A tray slide has a flat bed with a ball screw above it, and a cover strip on top that visitors can lean on. A support is needed at each end of the screw. Datum: the slide's middle line, at the bed's top.
- Bed: a cross groove 14.04 mm wide and 1.5 mm deep; M4 screws from below at x −55, 10 and 60; a 6 mm dowel standing 6 mm above the groove's floor at x −24.
- Screw axis at x 40, height 18. Its flanged bearing has a 28 mm pilot, 13 mm long at the fixed end and 5 mm at the floating one, and four M3 screws on a 35 mm circle, and sits on the outer face.
- A rubber buffer with an M4 stud meets the carriage at x −18, height 42, on the inner face.
- Cover strip: 130 mm wide, underside at 50.8, two M3 screws at x ±55.
- Loads: 68 N from the screw, 300 N from above.
- Eight a year.

The two ends of a slide are opposite-handed in use, yet one block can serve both. Its bearing bore, bearing screws and buffer hole all go right through, so either face can be the outer one. That leaves one program and one jig for all eight.

It is milled from 16 mm 6061 plate to 14 x 130 mm, in four set-ups: both faces, the foot and the top edge. The thickness is held to 14 mm +0/-0.02, as the groove leaves only 0.04 mm of play. Its foot stands in the bed's groove, which takes the screw's thrust, so the foot screws only clamp. The dowel sets the block across, and with it the screw's axis.

The bore is 28.03 mm and leaves 5.5 mm of material above the foot's underside. The width matches the cover strip, which rests on the top edge and passes the leaning load straight down into the bed. The loads are small; 14 mm of thickness mainly takes in the bearing's 13 mm pilot, so that it doesn't stand out toward the ball nut. The tapped holes in both edges would need less.

The part in FreeCAD (millimetres):

```python
"""End block. It stands across the slide, along x; y counts from the middle of its thickness, z from the bed's top. Both ends of a slide take the same block."""

import math
import FreeCAD as App
import Part
from FreeCAD import Vector

TABLE = 760  # table top above the floor
TOP_T, DECK_T, BEARER_H = 12.7, 9.53, 57.15
RAIL_TOP = TABLE - TOP_T - BEARER_H
DECK = RAIL_TOP + DECK_T  # the bed's top above the floor; the block's heights count from it
PITCH = {3: 0.5, 4: 0.7, 5: 0.8, 6: 1, 8: 1.25, 10: 1.5}
SHORT_THREAD = 8.5
DEEP_THREAD = 12
DOWEL = (6, 16)


def polar(radius, angle, at=(0, 0)):
    return at[0] + radius * math.cos(math.radians(angle)), at[1] + radius * math.sin(math.radians(angle))


def bolt_circle(diameter, count, start=0, at=(0, 0)):
    return [polar(diameter / 2, start + 360 * k / count, at) for k in range(count)]


def grid(xs, ys):
    return [(x, y) for x in xs for y in ys]


def both(value, about=0):
    return about - value, about + value


def rod(diameter, low, high, at, plane=App.Placement()):
    """Round bosses from low to high along the plane's normal."""
    normal = plane.Rotation.multVec(Vector(0, 0, 1))
    return [Part.makeCylinder(diameter / 2, high - low, plane.multVec(Vector(x, y, low)), normal) for x, y in at]


def bore(shape, diameter, low, high, at, plane=App.Placement()):
    return shape.cut(rod(diameter, low, high, at, plane))


def block(xs, ys, zs):
    return Part.makeBox(abs(xs[1] - xs[0]), abs(ys[1] - ys[0]), abs(zs[1] - zs[0]), Vector(min(xs), min(ys), min(zs)))


FRONT = App.Placement(Vector(0, 0, 0), App.Rotation(Vector(1, 0, 0), 90))  # sketch in x and z; the normal points to the visitors
FOOT_FIT = DOWEL[0] + 0.02


def tapped(shape, size, face, way, depth, at):
    """Blind threads from a face that looks up (way 1) or down (-1), with the tap drill's run-out under them."""
    pitch = PITCH[size]
    shape = bore(shape, size, *sorted((face, face - way * depth)), at)
    return bore(shape, round(size - pitch + 0.01, 1), *sorted((face, face - way * (depth + 2 * pitch))), at)


def shifted(points, by):
    return [(x + by[0], y + by[1]) for x, y in points]


TOP_H = TABLE - DECK
TRACK_HALF = 69
TRACK_SLOT, STRIP_T = 4, 9.53  # no finger enters the slots beside the cover strip (ISO 13857)
COVER_HALF = TRACK_HALF - TRACK_SLOT
END_T = 14
BED_GROOVE = 1.5
END_DOWEL = -24
END_DOWEL_DEPTH = 7
END_H, END_FEET, STRIP_SCREW_X = TOP_H - STRIP_T, (-55, 10, 60), both(55)
SCREW_X = 40
SCREW_Z = 18
END_BUFFER_AT = (-18, 42)
SUPPORT_PILOT = 28
SUPPORT_SCREWS = bolt_circle(35, 4, 45)
SUPPORT_SEAT = SUPPORT_PILOT + 0.03


def block_foot(shape):
    """Screws and dowel of a block that stands across the bed."""
    shape = tapped(shape, 4, -BED_GROOVE, -1, DEEP_THREAD, grid(END_FEET, [0]))
    return bore(shape, FOOT_FIT, -BED_GROOVE, END_DOWEL_DEPTH - BED_GROOVE, [(END_DOWEL, 0)])


half, axis = END_T / 2, (SCREW_X, SCREW_Z)
end = block(both(COVER_HALF), both(half), (-BED_GROOVE, END_H))
end = bore(end, SUPPORT_SEAT, -half, half, [axis], FRONT)
end = bore(end, 3, -half, half, shifted(SUPPORT_SCREWS, axis), FRONT)
end = bore(end, 4, -half, half, [END_BUFFER_AT], FRONT)
end = block_foot(end)
end = tapped(end, 3, END_H, 1, SHORT_THREAD, grid(STRIP_SCREW_X, [0]))

result = end
Part.show(result)
```
